Below a fan's turning band, this fixed, visible part closes the underside and holds a 0.65 kg glass dome that the owner removes by hand. From the underside of the flange it hangs on (78 mm radius, three M4 threads at 71 mm radius and 0, 120 and 240°, three more between them for a lamp plate), the band's lower edge is 6 mm up with a 124.5 mm inside radius. The dome's neck, 106.2 mm in radius, reaches up to 3.8 mm below that flange and its wider shoulder to 28.3 mm below; three grooves in the neck, 120° apart, take round studs 12 mm across that reach in to 104 mm radius, 15.8 mm down. Wiring and a switch fill the middle out to 55 mm, one person fits it overhead, and 50,000 are made a year to match bright metalwork.

One drawn pressing can be both the dome's socket and the visible skirt. It is 0.8 mm DC01 steel, drawn, drawn back on itself and chrome plated.

The inner wall has a 107 mm radius, 0.8 mm more than the glass neck. Three dimples pressed 3 mm into it serve as the studs, so there are no loose parts. At its foot the sheet folds outward, 1.5 mm above the glass shoulder, and rises to a rim of 121.5 mm radius. The rim stays 3 mm inside the band and just over 3 mm below its edge.

The 116 mm opening clears the wiring and the switch. Of the holes for its own screws, two are keyholes with 9 mm entries. The fitter lifts the pan over two loosened screws, turns it 7 degrees and has a hand free for the third.

The part in OpenSCAD (millimetres):

```openscad
// Light pan. z = 0 is the underside of its top sheet, 0.8 mm below the underside of the flange it hangs on.

$fn = 96;
PAN_FN = 120;  // the large rounds
DIMPLE_FN = 48;
BEND_STEPS = 5;
DIMPLE_STEPS = 8;

PAN_R = 107;
PAN_H = 26;
// [radius, z, bend radius]
PAN = [[0, 0], [PAN_R, 0, 2], [PAN_R, -PAN_H, 3.5], [116, -PAN_H, 4], [121.5, 3.5]];
SHELL_T = 0.8;
PAN_HOLE = 116;
CLEAR_4 = 4.5;
PLATE_HOLES_R = 71;
KEYHOLE_D = 9;
KEYHOLE_TURN = 7;
DIMPLE_D = 12;
DIMPLE_H = 3;
DIMPLE_T = 0.65;
DIMPLE_DROP = 15;
DIMPLE_BALL = (pow(DIMPLE_D, 2) / 4 + pow(DIMPLE_H, 2)) / (2 * DIMPLE_H);

function xy(p) = [p[0], p[1]];
function unit(v) = v / norm(v);

// The points of a corner p of radius r, on the way from a to b.
function bend(a, p, b, r) =
    r == 0 ? [p] :
    let (
        u = unit(a - p),
        v = unit(b - p),
        half = acos(u * v) / 2,
        centre = p + unit(u + v) * r / sin(half),
        from = p + u * r / tan(half) - centre,
        start = atan2(from[1], from[0]),
        sweep = -sign(cross(u, v)) * (180 - 2 * half)
    )
    [for (i = [0:BEND_STEPS])
        let (angle = start + sweep * i / BEND_STEPS)
        centre + r * [cos(angle), sin(angle)]];

// A polygon of [x, y, corner radius] points.
module bent_polygon(corners) {
    n = len(corners);
    polygon([
        for (i = [0:n - 1])
            each bend(
                xy(corners[(i + n - 1) % n]),
                xy(corners[i]),
                xy(corners[(i + 1) % n]),
                corners[i][2]
            )
    ]);
}

// A round pressing, with its rim trimmed level.
module shell() {
    wall_r = PAN[1][0];
    top = PAN[1][1];
    r1 = PAN[1][2];
    foot = PAN[2][1];
    r2 = PAN[2][2];
    bend_r = PAN[3][0];
    r3 = PAN[3][2];
    rim_r = PAN[4][0];
    rim_z = PAN[4][1];
    t = SHELL_T;
    lean = (rim_r - bend_r) / (rim_z - foot);
    rim_t = t * norm([1, lean]);  // the sloping rim, measured level

    under = [
        [PAN_HOLE / 2, top, 0],
        [wall_r, top, r1],
        [wall_r, foot, r2],
        [bend_r, foot, r3],
        [rim_r, rim_z, 0]
    ];
    over = [
        [PAN_HOLE / 2, top + t, 0],
        [wall_r + t, top + t, r1 + t],
        [wall_r + t, foot + t, r2 - t],
        [bend_r + t * lean - rim_t, foot + t, r3 - t],
        [rim_r - rim_t, rim_z, 0]
    ];

    rotate_extrude($fn = PAN_FN)
        bent_polygon(concat(under, [for (i = [len(over) - 1:-1:0]) over[i]]));
}

module plate_hole(angle, d) {
    rotate(angle)
        translate([PLATE_HOLES_R, 0])
            circle(d = d);
}

module holes() {
    linear_extrude(height = 4, center = true) {
        for (angle = [0, 60, 180, 300])
            plate_hole(angle, CLEAR_4);

        // each keyhole runs straight from its seat to its entry
        for (angle = [120, 240]) {
            hull() {
                plate_hole(angle, CLEAR_4);
                plate_hole(angle + KEYHOLE_TURN, CLEAR_4);
            }
            plate_hole(angle + KEYHOLE_TURN, KEYHOLE_D);
        }
    }
}

// They carry the dome. Each is the cap of a ball, flat at out_to.
module dimples(ball, out_to) {
    centre_r = PAN_R - DIMPLE_H + DIMPLE_BALL;
    spread = acos((centre_r - out_to) / ball);
    arc = [
        for (i = [0:DIMPLE_STEPS])
            let (angle = spread * i / DIMPLE_STEPS)
            ball * [sin(angle), -cos(angle)]
    ];

    for (angle = [30, 150, 270])
        rotate(angle)
            translate([centre_r, 0, -DIMPLE_DROP])
                rotate([0, 90, 0])
                    rotate_extrude($fn = DIMPLE_FN)
                        polygon(concat(arc, [[0, out_to - centre_r]]));
}

difference() {
    union() {
        shell();
        dimples(DIMPLE_BALL, PAN_R + SHELL_T / 2);
    }
    union() {
        holes();
        dimples(DIMPLE_BALL - DIMPLE_T, PAN_R + 2 * SHELL_T);
    }
}
```
